- Shaft of a drone's clockwise rotor, seen from above. It joins motor bell and propeller and runs in two bearings.
- Datum: the lower bearing's underside, upward positive. The 8 mm bearings lie at 0 to 5 and 19 to 24 mm.
- A wave washer, 10.6 mm outside, sits on the upper bearing and gives 15 N when 0.6 mm high.
- The aluminium bell has a 9 mm bore from 26 to 32.5 mm and must not slip.
- The propeller's carrier rests on the bell at 32.5 mm. It has a left-hand M8 x 1 thread, 8 mm long, and is spun on by hand. The speed controller never brakes the rotor but lets it coast, so that the carrier stays tight.
- From below, an M4 screw with a 10 mm washer holds the shaft against the lower inner ring.
- Thrust reaches 88 N upward and torque 2.0 N m. Drizzle gets in.
- 150 a year.

Drizzle reaches the shaft and its seats must stay smooth, so I use stainless steel 303, which also turns well. It is turned and threaded, and the seats are ground.

The bearing seat is 7.99 mm, a push fit, so the wave washer can shift the inner rings and preload both bearings. A 10.6 mm flange starts 0.6 mm above the upper bearing and sets that washer's height. Above it a 9.03 mm seat is pressed into the bell's 9 mm bore.

The upper stud has a left-hand M8 x 1 thread. Drag turns the propeller anticlockwise against the shaft, which tightens it. A 6.6 mm relief below the thread is the weakest section, with 16 x 2000 / (3.14 x 6.6^3) = 35 MPa in torsion.

The lower end lies flush with the bearing and has an M4 thread 9 mm deep. The thrust passes through its screw and washer.

The model, in CadQuery:

```python
"""Left motor shaft. For the clockwise rotors: its stud has a left-hand thread. The lower bearing's underside is at z = 2."""

import cadquery as cq

CORE = {3: 2.5, 4: 3.3}  # tap drills
POD_DECK = (-1, 2)
BEARING_IN = 8
BASE_Z = POD_DECK[1]
BEARING_TOP = 26
HUB_TOP = 34.5
HUB_BORE = 9
SHAFT_D, SHAFT_PRESS_D, SHAFT_FLANGE_D, SHAFT_FLANGE_TOP = BEARING_IN - 0.01, HUB_BORE + 0.03, 10.6, 28  # a push fit in the bearings, s6 in the bell
PRELOAD_GAP = 0.6
STUD_THREAD = (8, 1)
STUD_RELIEF = (1.5, 6.6)
CARRIER_T = 4
CARRIER_BOSS = (10, 4)
STUD_TOP = HUB_TOP + CARRIER_T + CARRIER_BOSS[1]


def turned(profile):
    """A body of revolution about Z from points (along the axis, diameter)."""
    return cq.Workplane("XZ").polyline([(d / 2, a) for a, d in profile]).close().revolve(360, (0, 0), (0, 1))


STUD_FROM, SHAFT_FLANGE_Z = HUB_TOP - 0.3 + STUD_RELIEF[0], BEARING_TOP + PRELOAD_GAP
SHAFT_SEAT = [(BASE_Z, SHAFT_D - 0.6), (BASE_Z + 0.3, SHAFT_D), (SHAFT_FLANGE_Z, SHAFT_D), (SHAFT_FLANGE_Z, SHAFT_FLANGE_D)]
SHAFT_HEAD = [(SHAFT_FLANGE_TOP, SHAFT_FLANGE_D), (SHAFT_FLANGE_TOP, SHAFT_PRESS_D), (HUB_TOP - 0.6, SHAFT_PRESS_D), (HUB_TOP - 0.3, SHAFT_PRESS_D - 0.6), (HUB_TOP - 0.3, STUD_RELIEF[1]),
              (STUD_FROM, STUD_RELIEF[1]), (STUD_FROM, STUD_THREAD[0]), (STUD_TOP - 0.7, STUD_THREAD[0]), (STUD_TOP, STUD_THREAD[0] - 1.4)]
SHAFT_TAP = 9

shaft = turned([(BASE_Z, 0), *SHAFT_SEAT, *SHAFT_HEAD, (STUD_TOP, 0)])

# A blind tapped hole, drilled three pitches deeper than its thread.
tap = cq.Workplane("XY", origin=(0, 0, BASE_Z))
shaft = shaft.cut(tap.circle(4 / 2).extrude(SHAFT_TAP)).cut(tap.circle(CORE[4] / 2).extrude(SHAFT_TAP + 4 / 2))

result = shaft
```
